This cross member joins the front posts of a console cabinet and carries three units. Measure from its middle, at mid-height, and back from the posts' front faces; the posts are 304 tube, 40 mm deep, with inner faces 547 mm apart.

- On its front, 15 mm back, an emergency button's plate lies flat: M4 at x = −251 and −207, height 0. The button sits 100 mm lower and is pushed with 40 N.
- Under it, 20 mm below the middle, a cradle with a 0.75 kg disk drive lies flat: M4 at x = −186 and −18, 27.5 mm back.
- Behind it, a bracket that shares a 6 kg monitor with a higher rail stands 1 mm off a face 40 mm back: M5 at x = ±50, height 0.

All screws come from outside, and no hand reaches behind the faces. Sixty are needed a year, for clean-room air.

The front and rear seats lie 25 mm apart and the underside 20 mm below the middle, so a 40 × 25 × 2 tube in 304 meets all three faces. It is sawn to 547 mm and welded to the posts.

A closed tube also suits the button, which twists the rail: 40 N × 100 mm = 4 N·m gives a shear stress of 4000 / (2 × 874 × 2) = 1.1 MPa. A flat bar would twist far more.

A 2 mm wall is too thin for a good thread, so each hole takes a blind rivet nut. The four M4 holes are 6 mm with a 90° countersink to 9 mm, which lets the nut's head sink flush and the plate and cradle lie flat. The two M5 holes at the rear are plain, 7 mm; there the nut's 1 mm flat head fills the gap under the bracket. Every hole goes through one wall only, and together they vent the tube while it is welded.

The part in CadQuery (millimetres):

```python
"""Lower screen rail.

The origin is the tube's middle, 27.5 mm behind the posts' front faces; y runs back, z up.
"""

import cadquery as cq

SIDES = (-1, 1)

RIVET_NUT_D = 7
RIVET_NUT_NECK = 4
FLUSH_NUT_D = 6
FLUSH_HEAD_D = 9
WIDTH = 600
HALF = WIDTH / 2
SKIN = 1.5  # covers
TUBE_W, TUBE_H, TUBE_T, TUBE_R = 25, 40, 2, 3
FRAME_OUT = HALF - SKIN
FRAME_IN = FRAME_OUT - TUBE_W
MONITOR_BRACKET_SCREWS = [(s * 50, 0) for s in SIDES]
STOP_X = -229
STOP_SCREWS = [(STOP_X + s * 22, 0) for s in SIDES]
DRIVE_X = -102
CRADLE_W = 146
CRADLE_SCREWS = [(DRIVE_X + s * (CRADLE_W / 2 + 11), 0) for s in SIDES]


def tube(length, w, h):
    """A tube along x, centred on the origin."""
    bore = (
        cq.Workplane("XY")
        .box(length, w - 2 * TUBE_T, h - 2 * TUBE_T)
        .edges("|X")
        .fillet(TUBE_R - TUBE_T)
    )
    return cq.Workplane("XY").box(length, w, h).edges("|X").fillet(TUBE_R).cut(bore)


def flush_seats(piece, face, places):
    """Countersunk holes for flush nuts in one face of the piece."""
    return (
        piece.faces(face)
        .workplane(origin=(0, 0, 0))
        .pushPoints(places)
        .cskHole(FLUSH_NUT_D, FLUSH_HEAD_D, 90, depth=RIVET_NUT_NECK)
    )


rail = tube(2 * FRAME_IN, TUBE_W, TUBE_H)
rail = flush_seats(rail, "<Y", STOP_SCREWS)
rail = flush_seats(rail, "<Z", CRADLE_SCREWS)
rail = (
    rail.faces(">Y")
    .workplane(origin=(0, 0, 0))
    .pushPoints(MONITOR_BRACKET_SCREWS)
    .hole(RIVET_NUT_D, depth=RIVET_NUT_NECK)
)

result = rail
```
